The user presses and twists this grip to work a wire cheese slicer. At one end it takes a plug with an 11.7 mm body, 27 mm long, and a 14 mm collar that is 1 mm thick; a round cap closes the other end, and both must stay on for good. Measured from the collar's outer face, the drawer leaves about 105 mm for the whole handle. The hand presses with up to 10 N, anywhere along the grip. It must be comfortable for a whole palm, look solid and survive washing by hand. The run is 50,000 a year.

A hollow grip can give a full hand's width without the weight of solid bar. Stainless 304 tube, 14 mm outside with a 1 mm wall, matches the collar and slides over the plug's body with 0.15 mm all round.

It is 78 mm long. With the collar and a thin cap the handle comes to about 80 mm, well inside the drawer's limit but too short for a whole palm: a man's hand is about 87 mm across, a broad one 95 mm, and the cap's edge would press into it. The tube must grow to 98 mm, which makes the handle 100 mm and still fits the drawer. The stress below then rises to 980 / 124 = 8 MPa, and the weight to about 32 g.

Strength is no issue: 10 N at the far end gives 780 N·mm / 124 mm³ = 6 MPa. The wall is there for the welds and for a solid feel, and the tube weighs about 25 g.

It is sawn from stock tube. The ends are plain and square, because collar and cap lie flat on them and are welded round the rim.

The model, in CadQuery:

```python
"""Handle tube. z = 0 is the end that lies on the collar, 1 mm in from the collar's outer face."""

import cadquery as cq

HANDLE_D = 14
HANDLE_L = 80
WALL, CAP_T = 1, 1
COLLAR = 1
BORE, TUBE_L = HANDLE_D - 2 * WALL, HANDLE_L - COLLAR - CAP_T

tube = cq.Workplane("XY").circle(HANDLE_D / 2).circle(BORE / 2).extrude(TUBE_L)

result = tube
```
